A layer of the iron core that carries the twelve coils of a ten-pole servo motor. The finished core is 72 mm long. Radii are from the shaft's axis.

- Housing: bore 120 mm (0/-0.035), shrunk on with 0.10 to 0.165 mm of interference. A 4 mm pin at the bottom reaches in to radius 57 mm. Resin must be able to run along the outside of the core at three more places.
- Rotor: 81 mm across, turning at up to 4,000 rpm; at least 0.4 mm of clearance.
- Coils: one round each tooth, 33 turns of 1.06 mm wire, laid from the bore by a needle that needs a 2.4 mm lane. Slot insulation is 0.5 mm thick with 0.1 mm of play.
- End insulators: one peg for each tooth, 2.9 mm across the tooth by 1.9 mm, at radius 54.2 mm.
- The field alternates at up to 333 Hz.
- Annual need: 2,880,000 for 144 a motor.

Millions of flat, identical pieces mean a progressive die. M400-50A at 0.5 mm gives 144 layers; thinner sheet would lose less at 333 Hz but need more strokes. The strip comes with bonding varnish, so the stack bakes into one block.

One closed ring keeps the bore round. The bore is 82 mm, which leaves 0.5 mm round the rotor. Teeth are 11 mm wide and spread to 18 mm at the tips, which leaves about 3.3 mm between tips for the needle. Behind the middle of a slot the yoke is 6.2 mm deep. That exceeds half a tooth, and half a tooth's flux is what it carries.

The rim is 120.1 mm with +0.03/0, which with the housing's tolerance gives the required interference. The 4.1 mm keyway and three 3 mm resin channels lie behind teeth, where the yoke is deepest. Each peg has a 3 x 2 mm hole.

The model, in CadQuery:

```python
"""Stator lamination. Twelve T-shaped teeth in one ring instead of single segments, each with a hole for its insulators' pegs"""

import math
import cadquery as cq

STATOR_D = 120
STATOR_PIN = (4, 6)
SLOTS = 12
SHEET = 0.5
STATOR_BORE, SHRINK_FIT = 82, 0.1
TOOTH_W, TIP_W, TIP_EDGE, TOOTH_FOOT, SLOT_FLOOR = 11, 18, 41.2, 42.8, 52
PEG_AT, PEG_L, PEG_W = 54.2, 3, 2              # short and well behind the tooth's root, where the flux has parted; the slot insulation stands out of the core at both ends and keeps the end insulators square
KEYWAY_W, KEYWAY_AT, RUNNER_W, RUNNER_AT = STATOR_PIN[0] + 0.1, 56.8, 3, 58     # in the rim: one way for the pin, three narrower ones; resin fills all four
LINER_T = 0.5
LINER_BEND_R = 0.2


def turned(point, degrees):
    x, y = point
    a = math.radians(degrees)
    return x * math.cos(a) - y * math.sin(a), x * math.sin(a) + y * math.cos(a)


def mirrored(corners):
    return [(-x, y) for x, y in reversed(corners)]


HALF_SLOT = 180 / SLOTS
RIM_D = STATOR_D + SHRINK_FIT


def about_slot(side):
    """Corners beside the tooth on +y, and the same beside its neighbour, about the middle of the slot between them."""
    left = [turned(corner, HALF_SLOT) for corner in side]
    return [*left, (0, side[-1][1] / math.cos(math.radians(HALF_SLOT))), *mirrored(left)]


def slot_cutter():
    """The slot between two teeth, about its middle on +y."""
    bend = LINER_BEND_R + LINER_T
    corners = about_slot([(TIP_W / 2, STATOR_BORE / 2 - 3), (TIP_W / 2, TIP_EDGE), (TOOTH_W / 2, TOOTH_FOOT), (TOOTH_W / 2, SLOT_FLOOR)])
    return (
        cq.Workplane("XY")
        .polyline(corners)
        .close()
        .extrude(SHEET)
        .edges("|Z")
        .filter(lambda e: abs(e.Center().x) > TOOTH_W / 2)     # the corners at the tooth's foot and the slot's floor
        .fillet(bend)
    )


def rim_way(angle, width, floor):
    """A rounded way, open at the rim."""
    return (
        cq.Workplane("XY")
        .box(10, width, SHEET, centered=(False, True, False))
        .edges("|Z")
        .fillet(0.5)
        .translate((floor, 0, 0))
        .rotate((0, 0, 0), (0, 0, 1), angle)
    )


lamination = cq.Workplane("XY").circle(RIM_D / 2).circle(STATOR_BORE / 2).extrude(SHEET)

# The keyway for the frame's pin, below, and the three runners.
for angle, width, floor in ((270, KEYWAY_W, KEYWAY_AT), *((angle, RUNNER_W, RUNNER_AT) for angle in (0, 90, 180))):
    lamination = lamination.cut(rim_way(angle, width, floor))

slot = slot_cutter()
for i in range(SLOTS):
    lamination = lamination.cut(slot.rotate((0, 0, 0), (0, 0, 1), HALF_SLOT + i * 360 / SLOTS))

pegs = cq.Workplane("XY").polarArray(PEG_AT, 90, 360, SLOTS).slot2D(PEG_L, PEG_W, 90).extrude(SHEET)
lamination = lamination.cut(pegs)

result = lamination
```
